The laser tube lies on a long sheet-metal shelf at the back of the machine, and the gantry's motor hangs from the middle of the same shelf. The shelf needs a beam beneath it, so that the motor's starts and stops don't shake the tube.

Positions in mm: x from the left wall, y from the front, z from the floor. The shelf's underside is at z = 885. Two steel posts carry its ends; their facing sides are at x = 163 and 1,797, and they extend from y = 1,295 to 1,385. Shelf, tube and drive weigh about 18 kg together.

Room is tight. In front, the motor's plate and some nuts under the shelf reach back to y = 1,324.4, and more nuts begin at y = 1,345.6. Boards pass below, so keep above z = 835. We make 300 machines a year.

Stiffness matters here, and the room is narrow but fairly tall: 21 mm between the nuts in front and behind, and 50 mm between shelf and boards. A 20 x 40 mm rectangular tube on edge uses it well. Standing up, it is three times as stiff as the same tube laid flat.

The tube has a 2 mm wall and is 1,634 mm long, sawn square to fit between the posts and welded to them and to the shelf. It needs no holes.

Even if it carried all 18 kg alone on free ends, it would sag 5 x 177 x 1,634³ / (384 x 210,000 x 41,900) = 1.1 mm. That sag is steady, so it disappears when the tube is aligned. What counts is movement: at mid length it takes about 97 N to bend the beam 1 mm, so 10 N of shaking moves it 0.1 mm. The shelf's own stiffness reduces that further.

S235 welds readily to the posts.

CAD program (CadQuery, mm):

```python
"""Shelf beam."""

import cadquery as cq

WIDTH = 1960
RAIL_X = 148
RISER = (30, 90)
SHELF_BEAM = (20, 40)


def box_tube(length, width, height, wall=2):
    outer = cq.Workplane("XY").box(length, width, height).edges("|X").fillet(1.5 * wall)
    inner = cq.Workplane("XY").box(length, width - 2 * wall, height - 2 * wall).edges("|X").fillet(wall / 2)
    return outer.cut(inner)


def make_shelf_beam():
    """Keeps the laser tube still while the Y motor works under the same shelf.

    Its origin is the middle of the beam, which lies at x = 980, y = 1335, z = 865 in the machine.
    """
    return box_tube(WIDTH - 2 * RAIL_X - RISER[0], *SHELF_BEAM)


result = make_shelf_beam()
```
